Under an automated cart, a swing plate carries the steered drive axle and pivots at its front end. We need the piece that joins this plate to its two pivots. The plate's underside is 94 mm above the axle and 197 mm wide, and its front edge is 116 mm ahead of the steering axis. The pivot line lies 80 mm above the axle and 100 mm ahead of the steering axis; on each side a sleeve with a 17 mm foot bears on a face 98.5 mm from the middle, held by an M10 screw. Each pivot carries up to 550 N vertically and 170 N lengthwise, acting 31 mm outside that face. Stay above 55 mm, where the motor swings past, and at the sides keep at least 60 mm ahead of the steering axis. 600 a year.

Two pivot walls and a tie between them make a U, so one strip of 3.04 mm S355 is laser cut and bent twice, then welded under the plate. Separate brackets would need more welding and could stand out of line.

The strip is 27 mm high, from 67 to 94 mm above the axle, which leaves 7.9 mm of steel below the 10.2 mm pivot hole. The flanges run back to 66.5 mm ahead of the steering axis, clear of the steered parts.

The overhung pivot bends each flange about its welded top edge: 550 N × 33 mm to the sheet's middle = 18 N m. Over 43 mm of straight flange the section modulus is 43 × 3.04² / 6 = 66 mm³, so the stress is about 275 MPa against a yield of 355 MPa. The weld takes the same moment. The flanges stand flush with the plate's edges, so square edges would leave room for a fillet on the inside only. With 3 mm legs it is 2.1 mm thick and 40 mm long, and 18 000 / (40 × 2.1² / 6) would give about 610 MPa. Each flange's outer top edge therefore has a bevel of 2 mm at 45°, milled before bending, and is welded through from outside besides the fillet inside. The joint is then as thick as the sheet, and 18 000 / (40 × 3.04² / 6) gives about 290 MPa. The bevel ends 3.5 mm above the sleeve's foot, which keeps the weld off the face that the foot bears on. The pivot holes are drilled in line after welding, because bending and weld heat would shift holes cut earlier.

The part in FreeCAD (millimetres):

```python
"""Hinge frame."""

import math
import FreeCAD as App
import Part
from FreeCAD import Vector

HINGE_Y, HINGE_Z = 80, 100
SHEET, BEND_R = 3.04, 3.1
PIVOT_HOLE = 10.2  # for the M10 screws, which clamp the hinge sleeves with 25 N m
SWING_W = 197
SWING_FACE = 94
SWING_TOP = 116
FRAME_EDGE, FRAME_END = 67, 66.5
WELD_BEVEL = 2  # at 45 degrees; the flanges are welded through from outside, besides a fillet inside


def channel(web, end, z):
    """Section of a U of sheet as wide as the swing plate, from its web to the end of its flanges."""
    way, half = math.copysign(1, end - web), SWING_W / 2
    sides = []
    for inset in (0, SHEET):
        x, y, r = half - inset, web + way * inset, BEND_R + SHEET - inset
        mid = r * (1 - math.sqrt(0.5))
        left, right = Vector(-x, y + way * r, z), Vector(x, y + way * r, z)
        web_left, web_right = Vector(-x + r, y, z), Vector(x - r, y, z)
        sides.append([
            Part.LineSegment(Vector(-x, end, z), left).toShape(),
            Part.Arc(left, Vector(-x + mid, y + way * mid, z), web_left).toShape(),
            Part.LineSegment(web_left, web_right).toShape(),
            Part.Arc(web_right, Vector(x - mid, y + way * mid, z), right).toShape(),
            Part.LineSegment(right, Vector(x, end, z)).toShape(),
        ])
    outer, inner = sides
    right_end = Part.LineSegment(Vector(half, end, z), Vector(half - SHEET, end, z)).toShape()
    left_end = Part.LineSegment(Vector(-half + SHEET, end, z), Vector(-half, end, z)).toShape()
    return Part.Face(Part.Wire(outer + [right_end] + inner[::-1] + [left_end]))


frame = channel(-SWING_TOP, -FRAME_END, FRAME_EDGE).extrude(Vector(0, 0, SWING_FACE - FRAME_EDGE))

# bevels along the flanges' outer top edges, up to the bends
for x in (-SWING_W / 2, SWING_W / 2):
    bevel = Part.Face(Part.makePolygon([
        Vector(x + WELD_BEVEL, -FRAME_END, SWING_FACE),
        Vector(x, -FRAME_END, SWING_FACE + WELD_BEVEL),
        Vector(x - WELD_BEVEL, -FRAME_END, SWING_FACE),
        Vector(x, -FRAME_END, SWING_FACE - WELD_BEVEL),
        Vector(x + WELD_BEVEL, -FRAME_END, SWING_FACE),
    ]))
    frame = frame.cut(bevel.extrude(Vector(0, -(SWING_TOP - FRAME_END - SHEET - BEND_R), 0)))

frame = frame.cut(Part.makeCylinder(PIVOT_HOLE / 2, 2 * SWING_W, Vector(-SWING_W, -HINGE_Z, HINGE_Y), Vector(1, 0, 0)))

result = frame
Part.show(result)
```
